The encoder at the tail of a servo motor needs a lid that keeps out hose water and lets one cable leave sideways.

Datum: the joint face on the brake housing, measured rearward. That housing is 62 mm square with grooved corners, and a bolt key must still pass along them. It offers a 55 mm spigot, 3 high, with an O-ring, and M3 threads 9.5 deep at (±15.6, ±27).

Inside stand an encoder base 48 mm across from 10.5 to 12.5, a board 47 mm across with its top at 26, and a cable plug up to 33.3. Wires rise past the board within 22 mm of the axis and bend over the plug up to 36.8, there within 19 mm. The cable is 7 mm thick and leaves toward +X, where base and board are cut flat at 18 and 19.5 mm from the axis. It leaves at 8 mm through a rubber grommet made for a 9 mm hole. It may be tugged with 50 N, which a ferrule takes that is crimped on it behind the grommet and has a flange 11 mm across.

You have 45 mm of length. Our casting tools have no side slides. Yearly need: 20,000.

A die-cast cup in A380 draws straight off its core, with 1.7 degrees of draft inside and 0.8 outside. Without slides in the tool, the 9 mm cable hole is drilled. So are the four 3.4 mm screw holes, which are too long and thin to core. Only the joint face and a 55 mm register, 3.5 mm deep, are turned; the rest is painted as cast.

The main roof lies at 36.5 mm and is 2.5 mm thick. The wires need more height only near the middle, so a round crown 46 mm across rises another 3 mm there. Its inside is at 37 mm, just over the wires. The whole cover is 39.5 mm long.

Four screws run the length of the cover to the housing. Their seats lie at 32 mm in open pockets, so 3 mm heads stay below the rear face and nothing catches. The wall at the cable hole is about 4 mm thick, enough for the grommet to seat. The ferrule's flange is 2 mm wider than the hole, so the wall takes a tug. The rear edge is bevelled by a shallow cone.

The model, in FreeCAD:

```python
"""Encoder cover: z = 0 is the joint face, and Z runs rearward.

The constants that end in _Z or _END count from the motor's mounting face, 134.5 further forward.
"""

import math
import FreeCAD as App
import Part
from FreeCAD import Vector

FRAME = 62
HALF = FRAME / 2
FLAT = 19.5                 # half the flat between two corner grooves
GROOVE_R, EDGE_R = 6, 1
COVER_Z = 134.5
COVER_END = 171
CROWN_D, CROWN_H = 46, 3    # raised round on the rear face
LOBE_A, LOBE_B = 27, 15.6   # screws stand in the lobes beside the grooves
TIES = [(i * LOBE_A, j * LOBE_B) for i in (1, -1) for j in (1, -1)]
COVER_SCREWS = [(y, x) for x, y in TIES]
M3_CLEAR = 3.4
REGISTER_D = 55
SPIGOT_H = 3
LEAD_IN = 0.3
STOCK = 0.5                 # machining stock on the die castings
OUTER_DRAFT = 0.8
INNER_DRAFT = 1.7
COVER_WALL, COVER_EDGE_R, COVER_SEAT_Z, COVER_POCKET_R = 2.5, 2, 166.5, 3.3
ENCODER_LEAD_Z = 142.5
ENCODER_BUSH_D = 9


def tan(angle):
    return math.tan(math.radians(angle))


def rounded_wire(points, radii):
    """Closed wire through the points, each corner rounded to its radius (0: sharp)."""
    corners = []
    for k, p in enumerate(points):
        r = radii[k]
        if not r:
            corners.append((p, None, p))
            continue
        u = (points[k - 1] - p).normalize()
        v = (points[(k + 1) % len(points)] - p).normalize()
        half_angle = u.getAngle(v) / 2
        t = r / math.tan(half_angle)
        middle = p + (u + v).normalize() * (r / math.sin(half_angle) - r)
        corners.append((p + u * t, middle, p + v * t))
    edges = []
    for k, (start, middle, end) in enumerate(corners):
        edges.append(Part.LineSegment(corners[k - 1][2], start).toShape())
        if middle is not None:
            edges.append(Part.Arc(start, middle, end).toShape())
    return Part.Wire(edges)


def revolved(corners, rounded=(), radius=1):
    """Section through (diameter, z) corners, revolved about Z; the corners numbered in rounded get the radius."""
    points = [Vector(d / 2, 0, z) for d, z in corners]
    radii = [radius if k in rounded else 0 for k in range(len(corners))]
    face = Part.Face(rounded_wire(points, radii))
    return face.revolve(Vector(0, 0, 0), Vector(0, 0, 1), 360)


def frame_outline(z=0, inset=0):
    """The square frame with a groove at each corner, through which a key reaches the mounting bolts."""
    half, flat = HALF - inset, FLAT - inset
    corner = [(half, flat), (flat, flat), (flat, half)]
    points = []
    for _ in range(4):
        points += [Vector(x, y, z) for x, y in corner]
        corner = [(-y, x) for x, y in corner]
    return rounded_wire(points, [EDGE_R - inset, GROOVE_R + inset, EDGE_R - inset] * 4)


def frame_body(z, length, angle):
    """The frame from its parting at z over a length (negative: forward), with draft."""
    return Part.makeLoft([frame_outline(z), frame_outline(z + length, abs(length) * tan(angle))], True, True)


def register_cut():
    """Face and bore at z = 0 that take a spigot."""
    return revolved([(0, -2), (90, -2), (90, 0), (REGISTER_D + 2 * LEAD_IN, 0), (REGISTER_D, LEAD_IN),
                     (REGISTER_D, SPIGOT_H + STOCK), (0, SPIGOT_H + STOCK)])


def pocket_outline(x, y, z, growth=0):
    """Rounded square of 14 about (x, y), grown on all sides."""
    h = 7 + growth
    points = [Vector(x - h, y - h, z), Vector(x + h, y - h, z), Vector(x + h, y + h, z), Vector(x - h, y + h, z)]
    return rounded_wire(points, [COVER_POCKET_R + growth] * 4)


def encoder_cover_casting():
    length, mouth = COVER_END - COVER_Z, REGISTER_D - 0.6
    roof, inside = length - COVER_WALL, CROWN_D - 2
    body = frame_body(-STOCK, length + STOCK, OUTER_DRAFT)
    # the rear edge is bevelled all round by a shallow cone
    body = body.common(revolved([(0, -STOCK), (80, -STOCK), (80, length - COVER_EDGE_R), (FRAME - 4, length), (0, length)]))
    crown = revolved([(0, roof), (CROWN_D + 2 * CROWN_H, roof), (CROWN_D + 2 * CROWN_H, length),
                      (CROWN_D, length + CROWN_H), (0, length + CROWN_H)], (3,), 3)
    body = body.fuse(crown).removeSplitter()
    body = body.cut(revolved([(0, -STOCK), (mouth, -STOCK), (mouth - 2 * roof * tan(INNER_DRAFT), roof), (inside + 2, roof),
                              (inside - 2 * CROWN_H + 2, roof + CROWN_H), (0, roof + CROWN_H)], (2, 3, 4), 1.5))
    # open pockets for the screw heads
    seat = COVER_SEAT_Z - COVER_Z
    for i in (1, -1):
        for j in (1, -1):
            x = i * (LOBE_B - COVER_POCKET_R + 7)
            y = j * (LOBE_A - COVER_POCKET_R + 7)
            pocket = Part.makeLoft([pocket_outline(x, y, seat), pocket_outline(x, y, seat + 8, 8 * tan(5))], True, True)
            body = body.cut(pocket)
    return body


cover = encoder_cover_casting().cut(register_cut())
for x, y in COVER_SCREWS:
    cover = cover.cut(Part.makeCylinder(M3_CLEAR / 2, COVER_END - COVER_Z, Vector(x, y, -1)))
bush = Part.makeCylinder(ENCODER_BUSH_D / 2, 7)
bush.Placement = App.Placement(Vector(HALF - 7, 0, ENCODER_LEAD_Z - COVER_Z), App.Rotation(Vector(1, 1, 1), 120))
cover = cover.cut(bush)

result = cover
Part.show(result)
```
